- Closes the round pocket over a robot's elbow screws against spatter and dust.
- The pocket's mouth is 120 mm in diameter. Around it is a flat ledge in a recess, 145 mm in diameter and 4 mm deep, in a painted iron casting that can be tapped.
- The cover should not stand above the casting's rim, apart from its fixings.
- Fitters remove it to retighten the screws below.
- No load except knocks and hot droplets; the joint behind it has its own seals.
- 60 a year.

With no load to carry, the cover only has to survive hot droplets and knocks. Plastic would melt where spatter lands. A disc laser-cut from 3 mm S235 and painted does the job without a tool.

It is 144 mm in diameter, which leaves 0.5 mm all round in the recess for paint. At 3 mm thick its face lies 1 mm below the rim, so the casting protects its edge.

Four M4 screws on a 132 mm circle sit in the middle of the ledge, where their threads have iron on both sides. The 4.5 mm holes allow for tolerance between cover and casting. There is no gasket, because the joint behind is sealed already.

CAD program (FreeCAD, mm):

```python
"""Elbow cap. z is the elbow's axis and points out of the pocket, from the arm's middle plane: the ledge is at z = 174, and the casting's rim at z = 178."""

import FreeCAD as App
import Part
from FreeCAD import Vector
import math


def ring(pitch_circle, count, start=0, z=0):
    angles = [math.radians(start + 360 * k / count) for k in range(count)]
    return [Vector(pitch_circle / 2 * math.cos(a), pitch_circle / 2 * math.sin(a), z) for a in angles]


M4_HOLE = 4.5
HUB_TOP = 178
POCKET_D = 120
CAP_T = 3
CAP_LAND = 12
J3_CAP_SCREWS = ring(POCKET_D + CAP_LAND, 4, 45, HUB_TOP - 1 - CAP_T)


def hub_cap(pocket_d, hub_top, screws):
    cap = Part.makeCylinder(pocket_d / 2 + CAP_LAND, CAP_T, Vector(0, 0, hub_top - 1 - CAP_T))
    holes = [Part.makeCylinder(M4_HOLE / 2, CAP_T, p) for p in screws]
    return cap.cut(holes)


result = hub_cap(POCKET_D, HUB_TOP, J3_CAP_SCREWS)
Part.show(result)
```
